Please design the fixed outer ring of a gearhead's output bearing. Heights are from the mounting face, positive toward the load.

Inside it turns a one-piece flange of 64 mm diameter with a 90° vee track. Between them run 32 rollers, 5 mm in diameter and 4.9 mm long, crossed alternately on a 65 mm circle at height 7. They can only be fitted once the flange is in place. A 64 × 79 × 5 mm lip seal sits in front of them. The load's plate starts at 21.5.

Behind, the housing offers a 66 mm spigot 2 mm high, eight M4 screws on an 81 mm circle from 22.5° that reach 7 mm past the face, and a 3 mm dowel at 180° on the same circle. Outside, the ring centres the unit in an 89 mm H7 bore.

Loads are 1,519 N radial, 2,267 N axial and 145 N m of tilt together. The quantity is 1,200 a year.

The 89 mm bore outside and the rollers inside leave little room for a separate race, so the ring is the race. It is 100Cr6, turned from tube and drilled soft. Its track is then induction-hardened and ground.

A one-piece ring needs a way in for the rollers. A radial hole of 8.5 mm at height 7 passes their 6.6 mm diagonal. A second hole from the back face takes a 2.5 mm pin to hold a plug there.

The ring is 17.5 mm high: 12.5 mm of land for the track and 5 mm for the seal. That leaves 4 mm to the load's plate. The M4 threads run 8.2 mm deep outside the track, with about 2.3 mm of steel between them and its relief groove.

The outside is ground to h7, and a shallow round groove runs about it at height 9. Blackening gives light protection.

The model, in build123d:

```python
"""Bearing ring. The round housing, which is the crossed roller bearing's outer ring."""

import math
from build123d import *

EDGE, LEAD_IN = 0.3, 0.5  # chamfers
ROOT_R = 0.5  # inside corners
TAP_DRILL = {3: 2.5, 4: 3.3, 5: 4.2, 6: 5.0}
DRILL_POINT = 140
DOWEL_D = 3
DOWEL_DEPTH = 5
PIN_FIT = 0.02  # stock reamers, this far under a pin to press it and over it to let it slide
DOWEL_SLIP = DOWEL_D + PIN_FIT
RING_D, RING_H = 89, 17.5  # h7 pilot for the machine frame
WAIST_Z, WAIST_R, WAIST_DEPTH = 9, 4, 0.6
OUT_SEAL_D = 79
OUT_SEAL_W = 5  # a slim seal of the kind sold for strain wave gears
RING_BORE = 66
RING_PCD = 81
RING_SCREWS = 8
RING_THREAD, RING_DRILL = 8.2, 9.5
TRACK_D, TRACK_Z = 65, 7
ROLLER_D = 5
TRACK_HALF = ROLLER_D / math.sqrt(2)  # half the diagonal of the square track
RELIEF_W, RELIEF_DEPTH = 1, 0.2  # wheel relief at the bottom of each vee
LOADING_D = 8.5
LOADING_MOUTH = 10.5
PLUG_PIN_D = 2.5
PLUG_PIN_AT = 41.6
PLUG_PIN_DEPTH = 13.8


def polar(d, angle):
    return (d / 2 * math.cos(math.radians(angle)), d / 2 * math.sin(math.radians(angle)))


def bolt_circle(d, count, first=0):
    return [polar(d, first + 360 * k / count) for k in range(count)]


RING_SPOTS = bolt_circle(RING_PCD, RING_SCREWS, 180 / RING_SCREWS)
RING_DOWEL = polar(RING_PCD, 180)


def half_section(*corners):
    """Half of a turned section in XZ. A corner is (diameter, z), or (diameter, z, chamfer or fillet, its size)."""
    with BuildSketch(Plane.XZ) as section:
        with BuildLine():
            Polyline([(d / 2, z) for d, z, *_ in corners], close=True)
        make_face()
        for d, z, ease, size in sorted((c for c in corners if len(c) == 4), key=lambda c: c[3]):
            ease(section.vertices().sort_by_distance((d / 2, z, 0))[0], size)
    return section.sketch


def point_length(d):
    return d / 2 / math.tan(math.radians(DRILL_POINT / 2))


def blind_hole(d, depth, thread=0):
    """The room of a drilled hole below z = 0; with a thread's length, of a hole tapped Md."""
    core = TAP_DRILL[d] if thread else d
    tapped = [(d, -thread), (core, -thread)] if thread else []
    with BuildPart() as hole:
        revolve(half_section((0, 0), (d, 0), *tapped, (core, -depth), (0, -depth - point_length(core))), Axis.Z)
    return hole.part


def from_behind(spots, z):
    return [Location((x, y, z), (180, 0, 0)) for x, y in spots]


def track(land_d, stock=0):
    """Corners of the 90 degree roller track in the land of that diameter, from back to front, with grinding stock."""
    way = math.copysign(1, land_d - TRACK_D)
    half = TRACK_HALF - stock * math.sqrt(2)
    mouth = half - abs(land_d - TRACK_D) / 2
    throat, floor = TRACK_D + way * (2 * half - RELIEF_W), TRACK_D + way * 2 * (TRACK_HALF + RELIEF_DEPTH)
    flank = [(land_d, mouth), (throat, RELIEF_W / 2), (floor, RELIEF_W / 2)]
    return [(d, TRACK_Z - h) for d, h in flank] + [(d, TRACK_Z + h) for d, h in flank[::-1]]


def along_loading_hole(*corners):
    """A turned shape on the loading hole's axis. A corner is (diameter, distance from the gear's axis)."""
    with BuildPart() as turned:
        revolve(half_section(*corners), Axis.Z)
    return Pos(0, 0, TRACK_Z) * Rot(0, 90, 0) * turned.part


def bearing_ring_section(stock=0):
    outside, bore, seal_z = RING_D + 2 * stock, RING_BORE - 2 * stock, RING_H - OUT_SEAL_W
    plain = half_section(
        (outside, -stock, chamfer, EDGE + 2 * stock), (bore, -stock, chamfer, EDGE + 2 * stock), *track(bore, stock),
        (bore, seal_z, chamfer, EDGE + stock), (OUT_SEAL_D, seal_z, fillet, ROOT_R), (OUT_SEAL_D, RING_H, chamfer, EDGE),
        (outside, RING_H, chamfer, LEAD_IN + stock))
    with BuildSketch(Plane.XZ) as waist:
        with Locations((RING_D / 2 - WAIST_DEPTH + WAIST_R, WAIST_Z)):
            Circle(WAIST_R)
    return plain - waist.sketch


with BuildPart() as ring:
    revolve(bearing_ring_section(), Axis.Z)
    add(along_loading_hole((0, 0), (LOADING_D, 0), (LOADING_D, (RING_D + LOADING_D - LOADING_MOUTH) / 2),
                           (LOADING_MOUTH + 2, RING_D / 2 + 1), (0, RING_D / 2 + 1)), mode=Mode.SUBTRACT)
    with Locations(from_behind(RING_SPOTS, 0)):
        add(blind_hole(4, RING_DRILL, RING_THREAD), mode=Mode.SUBTRACT)
    with Locations(from_behind([RING_DOWEL], 0)):
        add(blind_hole(DOWEL_SLIP, DOWEL_DEPTH), mode=Mode.SUBTRACT)
    with Locations(from_behind([(PLUG_PIN_AT, 0)], 0)):
        add(blind_hole(PLUG_PIN_D - PIN_FIT, PLUG_PIN_DEPTH), mode=Mode.SUBTRACT)

result = ring.part
```
